- Keeps rain out of an electrical box that hangs through an opening in a sheet panel. It lies between the panel and a flat steel collar on the box.
- Datum: the box's middle; x right, y rearward.
- Panel opening: 218 x 253 mm, centred.
- Collar: 232 x 274 mm outside, centred at x = −4, corners of 7 mm radius.
- M4 screws at (±70, ±131) and M3 hinge studs at x = −113.5, y = ±78 and ±114 pull the two together. Each passes through a steel shim 1 mm thick, 8 mm wide on M4 and 6 mm on M3, which fixes the gap.
- Oil splashes; used outdoors.
- 1,200 a year.

The shims hold the gap at 1 mm, so the foam is 1.5 mm thick and is pressed to two thirds. It then seals without lifting the collar off the shims. Closed-cell, oil-proof foam soaks up neither rain nor splashes.

Water comes from outside, so the seal must pass outside every screw. Each shim therefore sits in a notch that opens toward the box: 8 mm wide for M4, 6 mm for the hinge studs. An unbroken strip of at least 3 mm remains beyond them; at front and rear the collar presses 2 mm of it. On the right-hand side, where there are no screws, the strip is 3 mm wide.

The inner edge follows the panel's opening. The outer edge follows the collar, but stands 1 mm proud at front and rear. The whole frame is one piece from a steel-rule die, since joints at the corners would be the first places to leak.

The part in CadQuery (millimetres):

```python
"""Box gasket. Foam between collar and panel. The screws clamp through shims in its notches, which leave it two thirds of its thickness."""

import cadquery as cq

BOTH = (-1, 1)
M3 = (3, 0.5)
M4 = (4, 0.7)
BOX_W = 217
BOX_D = 252
BOX_GASKET_T = 1.5
BOX_GASKET_PROUD = 1
COLLAR_X, COLLAR_W, COLLAR_D, COLLAR_CORNER = -4, 232, 274, 7
COLLAR_SCREW_X, COLLAR_SCREW_Y = 70, 131
LID_X = -5
LID_W = 226
KNUCKLE = 4
HINGE_Y = 96
HINGE_HOLE = 8.5
HINGE_PITCH = 18
HINGE_X = LID_X - LID_W / 2 - KNUCKLE
HINGE_STUDS = [(HINGE_X + HINGE_HOLE, a * HINGE_Y + b * HINGE_PITCH) for a in BOTH for b in BOTH]

opening = (
    cq.Workplane("XY")
    .box(BOX_W + 1, BOX_D + 1, BOX_GASKET_T, centered=(True, True, False))
    .edges("|Z")
    .fillet(1)
)

# Each slot runs across the opening, from one collar screw to the opposite one
collar_notches = (
    cq.Workplane("XY")
    .pushPoints([(a * COLLAR_SCREW_X, 0) for a in BOTH])
    .slot2D(2 * COLLAR_SCREW_Y + 2 * M4[0], 2 * M4[0], 90)
    .extrude(BOX_GASKET_T)
)

# From the hinge studs to the middle of the opening
hinge_notches = (
    cq.Workplane("XY")
    .pushPoints([(x / 2, y) for x, y in HINGE_STUDS])
    .slot2D(abs(HINGE_X + HINGE_HOLE) + 2 * M3[0], 2 * M3[0])
    .extrude(BOX_GASKET_T)
)

result = (
    cq.Workplane("XY")
    .box(COLLAR_W, COLLAR_D + 2 * BOX_GASKET_PROUD, BOX_GASKET_T, centered=(True, True, False))
    .edges("|Z")
    .fillet(COLLAR_CORNER)
    .translate((COLLAR_X, 0, 0))
    .cut(opening)
    .cut(collar_notches)
    .cut(hinge_notches)
)
```
